- This is the shaft on which a robot's elbow turns. Datum: its face on the elbow housing, z toward the upper arm.
- Elbow housing: a recess 20.03 across and 2.5 deep, and six M4 screws at radius 25.5, at 68°, 90° and 112° above and below.
- Needle thrust bearing, 35 x 52 with washers, 4 thick in all, from z = 9.7 to 13.7.
- Tapered bearing 30204, bore 20, its cone ending at z = 31.45. A retainer with four M3 at radius 7.2 presses on it.
- Drive: a steel shaft 8 across with a 2 x 2 key, entering from the arm's side down to z = 2.2. It must not walk out.
- Torque 7.9 N m in work, 17.5 at stall; 50 N of weight.
- The torque comes by a belt, on a pulley of 19.1 pitch radius on the steel shaft. It pulls the shaft sideways at z = 45.7, with at least 414 N in work and 916 at stall.
- 150 a year.

Torque comes in through a small key, and that is the tight spot. At stall it pushes with 17.5 / 0.004 = 4,375 N. Over 29 mm of length and 0.8 of height that is 190 MPa, high for 6061-T6 but only at stall; in work it is about 85. So the keyway runs the whole length.

The belt also levers the shaft in its bore. At stall 916 N pulls 29 mm from the middle of the 29 mm that is held: 916 / (8 x 29) + 6 x 916 x 29 / (8 x 29²) = 4 + 24 = 28 MPa at the mouth, which is little for 6061-T6.

The piece is turned, then reamed and broached. A flange 62 across and 9.7 thick takes the six M4 threads and backs the thrust washer. A step of 34.9 centres the thrust bearing. The shank is 20.02, a light press in the cone.

The shank ends at z = 31.2, 0.25 short of the cone, so the retainer presses on the bearing and not on the spindle. A spigot of 20 x 2 centres the elbow housing.

An M4 set screw, deep in a radial hole through the flange, bears on the shaft opposite the key and stops it walking.

The model, in build123d:

```python
"""J3 spindle."""

from collections import namedtuple
from math import cos, dist, radians, sin, tan
from build123d import *

PITCH = {2: 0.4, 3: 0.5, 4: 0.7, 5: 0.8, 6: 1, 8: 1.25}  # ISO 261 coarse
TAP_DRILL = {2: 1.6, 3: 2.5, 4: 3.3, 5: 4.2, 6: 5, 8: 6.8}
CLEARANCE = {2: 2.4, 3: 3.4, 4: 4.5, 6: 6.6}  # ISO 273 medium
DRILL_POINT = 140
LEAD_IN = 0.5
PRESS = 0.02
Tapered = namedtuple("Tapered", "bore outside width cone cup")  # ISO 355
B30204 = Tapered(20, 47, 15.25, 14, 12)
AXK3552 = (35, 52)
CAGE = 2
AS_WASHER = 1
CONE_GAP = 0.5  # here between the flange and the bearing housing beside it
ARM_HALF = 31
CUP_IN = 36.5
CUP_SHOULDER = 2.5
ELBOW_FACE, ELBOW_SPIGOT_D, ELBOW_SPIGOT = 26.3, 20, 2
J3_THRUST_Z = CUP_IN - CONE_GAP
J3_BEARING_Z = J3_THRUST_Z + 2 * AS_WASHER + CAGE + CUP_SHOULDER
RETAINER_Z = J3_BEARING_Z + B30204.width
J3_SHAFT = (8, 50, 2)
J3_LOCK_Z = 31.2


def facing(point, way, x_dir=None):
    """A place whose z points the given way."""
    return Plane(point, x_dir=x_dir, z_dir=way).location


def circle_of(radius, count, start=0):
    return [polar(radius, start + k * 360 / count) for k in range(count)]


def polar(radius, angle):
    return radius * cos(radians(angle)), radius * sin(radians(angle))


def above(points, z):
    """Holes or screws that enter from above at height z."""
    return [Pos(x, y, z) for x, y in points]


def below(points, z):
    return [Pos(x, y, z) * Rot(180, 0, 0) for x, y in points]


def radial(radius, angles, z):
    return [facing((*polar(radius, a), z), (*polar(1, a), 0)) for a in angles]


RETAINER_SCREWS = circle_of(7.2, 4, 45)
ELBOW_SCREWS = [polar(25.5, a) for a in (68, 90, 112)]
ELBOW_SUNK_SCREWS = [(x, -y) for x, y in ELBOW_SCREWS]


def corners(points):
    """A turned section's corners: a point (r, z, c) is chamfered by c."""
    out = []
    for k, point in enumerate(points):
        if len(point) == 2:
            out.append(point)
            continue
        r, z, c = point
        for other in (points[k - 1], points[(k + 1) % len(points)]):
            share = c / dist((r, z), other[:2])
            out.append((r + (other[0] - r) * share, z + (other[1] - z) * share))
    return out


def section(points):
    """The face in XZ that a turned piece is revolved from."""
    return Face(Wire.make_polygon([(r, 0, z) for r, z in corners(points)]))


def drilled(*steps):
    """Cuts a stepped hole (diameter, depth), ... at each current place."""
    points = [(0, 0), *[(d / 2, -depth) for d, depth in steps]]
    points += [(0, points[-1][1])] if points[-1][0] else []
    add(Solid.revolve(section(points), 360, Axis.Z), mode=Mode.SUBTRACT)


def plain(d, depth):
    drilled((d, 0), (d, depth))


def point_of(d):
    return d / 2 / tan(radians(DRILL_POINT / 2))


def tapped(d, engaged):
    """A blind thread for a screw that enters so far."""
    core, thread, hole = TAP_DRILL[d], engaged + 1.6 * PITCH[d], engaged + 3.2 * PITCH[d]
    drilled((d, 0), (d, thread), (core, thread), (core, hole), (0, hole + point_of(core)))


def keyway(bore, key, z0, z1):
    """DIN 6885 keyway on the +x side of a bore."""
    with Locations((0, 0, z0)):
        Box(keyway_depth(bore, key), key, z1 - z0, align=(Align.MIN, Align.CENTER, Align.MIN), mode=Mode.SUBTRACT)


def keyway_depth(bore, key):
    return bore / 2 + {2: 1, 5: 2.3}[key]


J3_FLANGE, J3_SPINDLE_END = J3_THRUST_Z - ELBOW_FACE, RETAINER_Z - 0.25 - ELBOW_FACE
J3_SHANK_R, J3_BORE_R, J3_PILOT_R = (B30204.bore + PRESS) / 2, J3_SHAFT[0] / 2 + 0.01, AXK3552[0] / 2 - 0.05
J3_SPINDLE_SECTION = [
    (J3_BORE_R, -ELBOW_SPIGOT, 0.3), (ELBOW_SPIGOT_D / 2, -ELBOW_SPIGOT, LEAD_IN), (ELBOW_SPIGOT_D / 2, 0), (ARM_HALF, 0, 0.3),
    (ARM_HALF, J3_FLANGE, LEAD_IN), (J3_PILOT_R, J3_FLANGE), (J3_PILOT_R, J3_FLANGE + 4.5, LEAD_IN),
    (J3_SHANK_R, J3_FLANGE + 4.5), (J3_SHANK_R, J3_SPINDLE_END, LEAD_IN), (J3_BORE_R, J3_SPINDLE_END, 0.3)]

with BuildPart() as part:
    revolve(section(J3_SPINDLE_SECTION), Axis.Z)
    keyway(J3_SHAFT[0], J3_SHAFT[2], -ELBOW_SPIGOT, J3_SPINDLE_END)
    with Locations(*below(ELBOW_SCREWS + ELBOW_SUNK_SCREWS, 0)):
        plain(4, J3_FLANGE)
    with Locations(*above(RETAINER_SCREWS, J3_SPINDLE_END)):
        tapped(3, 6)
    with Locations(*radial(ARM_HALF, [180], J3_LOCK_Z - ELBOW_FACE)):
        drilled((CLEARANCE[4], 0), (CLEARANCE[4], 16), (4, 16.1), (4, ARM_HALF))

result = part.part
```
